Design the punch for the 3 mm holes in a strip of 0.4 mm mild steel (shear strength 300 N/mm²). Burrs may be 0.05 mm at most, and the edge should last 250,000 strokes at 120 a minute.

Distances are from the back of the punch holder, where a hardened plate takes the push:

- **Holder:** 20 mm thick, bore 4.01 mm, with a pocket 6 mm wide and 5 mm deep at the back.
- **Stripper:** a sprung plate that guides the punch in a 3.02 mm hole, from 55 to 63.65 mm while the die is open. Behind that hole the bore is 4.5 mm. At each stroke the stripper moves 3.5 mm towards the holder.
- **Die:** a 3.08 mm hole, whose face comes to 60.5 mm when shut. The punch should enter it by 1.5 mm.

The punch must not be pulled out when the strip is pushed off it. Each die has six, so 72 a year.

Cutting takes π × 3 × 0.4 × 300 = 1,131 N. On the 3 mm point, 7.07 mm² in section, that is 160 N/mm², easy for hardened high-speed steel. M2 is chosen for its edge life. The punch is round all over, so it is turned, hardened and ground.

The length is 60.5 + 1.5 = 62 mm. The 3 mm point leaves 0.04 mm a side in the die, 10% of the strip, and 0.01 mm in the stripper.

Only the last 12 mm are that thin; the rest is a 4 mm shank, which is stiffer. A 2 mm cone joins them and ends at 50 mm. When the stripper moves back, its guide hole starts at 55 − 3.5 = 51.5 mm, so the cone stays 1.5 mm clear.

A head 5.5 mm wide and 5 mm high fills the depth of the holder's pocket. It rests on the hardened plate when cutting, and holds the punch back when the strip is pushed off.

CAD program (OpenSCAD, mm):

```openscad
// Round punch.

$fn = 96;

PIERCE_D = 3;
TRAVEL = 3.5;
ENTRY = 1.5;
UPPER_T = 50;
PUNCH_BACK_T = 16;
HOLDER_T = 20;
GAP = 4;
STRIPPER_BACK_T = 18;
STRIPPER_T = 22;
Z_HOLDER = UPPER_T + PUNCH_BACK_T;
Z_STRIPPER_BACK = Z_HOLDER + HOLDER_T + GAP;
Z_STRIPPER = Z_STRIPPER_BACK + STRIPPER_BACK_T;
Z_STRIPPER_FACE = Z_STRIPPER + STRIPPER_T;
PUNCH_L = Z_STRIPPER_FACE - Z_HOLDER - TRAVEL + ENTRY;
SHANK_D = 4;
SHANK_L = 48;
HEAD_D = 5.5;
HEAD_H = 5;

// Revolves a profile of (diameter, z) corners about z.
module turned_part(profile) {
    rotate_extrude()
        polygon([for (p = profile) [p[0] / 2, p[1]]]);
}

function shank(point_d) = [
    [0, 0],
    [HEAD_D, 0],
    [HEAD_D, HEAD_H],
    [SHANK_D, HEAD_H],
    [SHANK_D, SHANK_L],
    [point_d, SHANK_L + 2]
];

turned_part(concat(shank(PIERCE_D), [[PIERCE_D, PUNCH_L], [0, PUNCH_L]]));
```
